- Target for two inductive switches that report a clamp closed or open.
- It rides on the clevis. Datum: clevis pin axis, x along the stroke and positive toward closed, y toward the switches.
- Seat: a flat lug, x -72 to -55, y 10 to 17.3, with M3 threads at (-67.5, 13.7) and (-59.5, 13.7).
- Switch faces lie about 0.8 mm below the seat's plane; sensing range 2 mm, sensing zone 8 mm long.
- "Closed" switch: lane y 27 to 35; with the clamp locked, its zone spans x -73.5 to -65.5. It should trip only in the last few millimetres, and the point must be trimmable.
- "Open" switch: lane y 18 to 26; it can be moved only in 4 mm steps.
- A wall limits the part to x = -75 at the rear.
- No load but its own inertia; grease. 6,000 a year.

An inductive switch senses any metal, but its 2 mm range is rated on a flat piece of mild steel and is usually shorter on other metals; and nothing here carries load. So it is blanked and pierced in one stroke from 1.2 mm DC01, then zinc plated. It stays flat, which keeps the 0.8 mm gap nearly the same in both lanes.

The two lanes ask for different widths. In the far lane a finger 7 mm wide reaches y = 34.5 and covers nearly all of the 8 mm zone when locked. Making it 12 mm wide toward the front would trip the switch 5 mm earlier. In the near lane the blade is 12 mm wide, because the switch moves in 4 mm steps: 8 mm of zone plus one step is always covered.

The two screw holes are slots, 3.4 mm wide and lengthened by 1.2 mm along the stroke. They allow 0.6 mm of trim each way. Corners have 0.6 mm radii for the punch.

CAD program (OpenSCAD, mm):

```openscad
// Flag. Its underside lies on the clevis's lug.

$fn = 96;

eps = 0.01;

LUG_X = -72;
LUG_L = 17;
LUG_Y = 17.3;

// it passes 0.8 over the switches
FLAG_T = 1.2;
FLAG_R = 0.6;
FLAG_NEAR = 10.1;
FLAG_BACK = -73.1;

// width and reach: the finger is for the closed switch, the blade for the open one
FLAG_FINGER = [7, 34.5];
FLAG_BLADE = [12, 25.5];

// slotted, to trim where the closed signal comes
FLAG_SCREWS = [[LUG_X + 4.5, 13.7], [LUG_X + 12.5, 13.7]];
FLAG_HOLE = 3.4;
FLAG_TRIM = 0.6;

front = LUG_X + LUG_L;

flag_corners = [
    [LUG_X, FLAG_NEAR],
    [front, FLAG_NEAR],
    [front, LUG_Y],
    [FLAG_BACK + FLAG_BLADE[0], LUG_Y],
    [FLAG_BACK + FLAG_BLADE[0], FLAG_BLADE[1]],
    [FLAG_BACK + FLAG_FINGER[0], FLAG_BLADE[1]],
    [FLAG_BACK + FLAG_FINGER[0], FLAG_FINGER[1]],
    [FLAG_BACK, FLAG_FINGER[1]],
    [FLAG_BACK, LUG_Y + 2],
    [LUG_X, LUG_Y]
];

// Rounds the inner corners, then the outer ones.
module rounded(r) {
    offset(r = r) offset(delta = -r)
        offset(r = -r) offset(delta = r)
            children();
}

module slot(length, d) {
    hull()
        for (x = [-length / 2, length / 2])
            translate([x, 0]) circle(d = d);
}

module flag() {
    difference() {
        linear_extrude(FLAG_T)
            rounded(FLAG_R) polygon(flag_corners);

        for (p = FLAG_SCREWS)
            translate([p[0], p[1], -eps])
                linear_extrude(FLAG_T + 2 * eps)
                    slot(2 * FLAG_TRIM, FLAG_HOLE);
    }
}

flag();
```
